Two struts hold up the handle of a folding golf trolley, one each side. Please make one design that serves for both; 6,000 a year.

Datum is the lower pivot bolt, 130 mm out from the trolley's middle. The upper bolt is 444 mm higher and 100 mm further in. Both are M6 and lie across the trolley, parallel to each other. At the bottom the neighbouring face is 16 mm outboard of the strut's centre; at the top it is 14.2 mm inboard. Near both bolts the strut must therefore run square to them, long enough for a moulded cap that reaches 18 mm along it. The caps will be made to suit.

When someone leans on the handle, each strut is pressed with 320 N from bolt to bolt. In folding it swings through 80 degrees about its lower bolt. It stands in the rain and gets knocked about in car boots.

The strut has to step in by 100 mm and still meet both bolts squarely, so it is a shallow S. I bend it from 16 x 1.2 mm S235 tube, drill it in a jig and powder coat it. Both bends lie in one plane, so the same piece, turned round, fits the other side.

The bends are 48 mm from the bolts, 16 degrees each on a 50 mm radius. That leaves a straight end for the cap. The tube runs 10 mm past each bolt, and the holes are 6.2 mm.

The bends stand at most 10.5 mm off the line between the bolts. 320 N there make 3.4 N m; on a section modulus of 192 mm³, with the direct load, that is under 25 MPa. The bends would yield at about 3 kN, long before the 15 kN that Euler's formula gives for buckling. The load would allow less tube; the rest is there against knocks.

The model, in CadQuery:

```python
"""Strut. The origin lies in the trolley's middle, level with the lower bolt, which crosses the strut at x = 130; z points up."""

from math import cos, hypot, radians, sin
import cadquery as cq

FRAME_Z = 150
BEND_R = 50
FOOT_Y, FOOT_Z = 105, 238
PIVOT_HOLE = 6.2
PIVOT_END = 10
SPINE_ANGLE = 52
SPINE_CORNER_Y = -310
SPINE_L = 675
STRUT_D, STRUT_WALL, STRUT_FOOT_X, STRUT_HEAD_X, STRUT_KINK = 16, 1.2, 130, 30, 48
SPINE_Y = SPINE_CORNER_Y + SPINE_L * cos(radians(SPINE_ANGLE))
SPINE_Z = FRAME_Z + SPINE_L * sin(radians(SPINE_ANGLE))
STRUT_L = hypot(SPINE_Y - FOOT_Y, SPINE_Z - FOOT_Z)

STRUT_PATH = [(STRUT_FOOT_X, 0, -PIVOT_END), (STRUT_FOOT_X, 0, STRUT_KINK), (STRUT_HEAD_X, 0, STRUT_L - STRUT_KINK), (STRUT_HEAD_X, 0, STRUT_L + PIVOT_END)]
STRUT_EYES = [(0, 0), (0, STRUT_L)]

centre = cq.Wire.makePolygon([cq.Vector(*p) for p in STRUT_PATH]).fillet(BEND_R)

tube = (
    cq.Workplane("XY", origin=STRUT_PATH[0])
    .circle(STRUT_D / 2)
    .circle(STRUT_D / 2 - STRUT_WALL)
    .sweep(centre)
)

bores = (
    cq.Workplane("YZ")
    .pushPoints(STRUT_EYES)
    .circle(PIVOT_HOLE / 2)
    .extrude(STRUT_FOOT_X + STRUT_D)
)

result = tube.cut(bores)
```
